In a water cannon's joint, a socket swings on a hollow aluminium ball about two pins, one on each side; this is that pin. Measured from the ball's centre, the ball's surface is at 52 mm and its waterway at 26 mm, which the pin must not enter. The socket's lined bronze bush has a 16 mm bore and lies at 52.9 to 59.9 mm, in a round recess 26 mm across. A lever passes at 72 mm. Water at 16 bar pushes the socket off the ball with 12.7 kN, shared by the pair, while it swings through up to 75°. The pin must come out for service. Four per cannon make 80 a year, all of them wet in use.

Each pin takes 6.35 kN. That is 32 MPa of shear in 16 mm, and about 57 MPa on the bush. The load acts some 5 mm outside the ball, so bending adds 6,350 × 5 / 402 = 79 MPa. A plain shaft would carry this; the rubbing in water asks for a hard, smooth and rustproof one. So it is 420 stainless, turned, hardened and ground to 15.98 mm.

The journal is 22 mm long. 14 mm of it sit in the ball and take the bending; 8 mm stand out for the bush. An M10 thread beyond it pulls the journal's end onto the floor of its seat, so the pin sits firmly and doesn't rock. The tip ends at 26 mm, flush with the waterway. So the threaded hole opens into water at 16 bar, and at a friction of 0.1 the swinging bush turns the pin to and fro with 6,350 × 0.1 × 8 = 5,080 N mm, about 5 N m. Left dry, the thread would leak and could work loose. So it is set in medium-strength anaerobic thread sealant, which keeps the water in, holds an M10 thread against more than those 5 N m, and still breaks loose under a spanner for service. Stainless steel and aluminium cure it slowly, so both threads are degreased and wetted with its activator first. Each time the pin comes out, the sealant is renewed.

The 22 mm head fits the recess and keeps the socket in place sideways. Two flats, 19 mm apart, take a spanner. At 7 mm high, the head stays 5 mm clear of the lever.

The model, in CadQuery:

```python
"""Pivot pin."""

import cadquery as cq

PIVOT_D = 16
PIN_D, PIN_JOURNAL, PIN_THREAD, PIN_RELIEF, PIN_L, PIN_HEAD, PIN_FLATS, PIN_COLLAR = PIVOT_D - 0.02, 22, 10, 3.5, 34, (22, 7), 19, 1.5


def make_pivot_pin():
    """A pair of them holds a socket on its ball against 12.7 kN at 16 bar; the journal sits 14 deep in the ball, and tightens on the seat's floor. Its thread opens into the waterway, and is set in medium-strength sealant. Z = 0 is the head's underside, 60 from the ball's centre, and Z points outward."""
    (head, high), thread, relief = PIN_HEAD, PIN_THREAD / 2, PIN_THREAD / 2 - 1.1
    pin = (
        cq.Workplane("XZ")
        .polyline([
            (0, -PIN_L),
            (thread - 0.8, -PIN_L),
            (thread, -PIN_L + 0.8),
            (thread, -PIN_JOURNAL - PIN_RELIEF),
            (relief, -PIN_JOURNAL - PIN_RELIEF),
            (relief, -PIN_JOURNAL),
            (PIN_D / 2 - 0.3, -PIN_JOURNAL),
            (PIN_D / 2, -PIN_JOURNAL + 0.3),
            (PIN_D / 2, 0),
            (head / 2 - 0.3, 0),
            (head / 2, 0.3),
            (head / 2, high - 1),
            (head / 2 - 1, high),
            (0, high),
        ])
        .close()
        .revolve(360, (0, 0), (0, 1))
    )
    flats = (
        cq.Workplane("XY", origin=(0, 0, PIN_COLLAR))
        .pushPoints([(0, s * (PIN_FLATS + head) / 2) for s in (-1, 1)])
        .rect(2 * head, head)
        .extrude(high - PIN_COLLAR)
    )
    return pin.cut(flats)


result = make_pivot_pin()
```
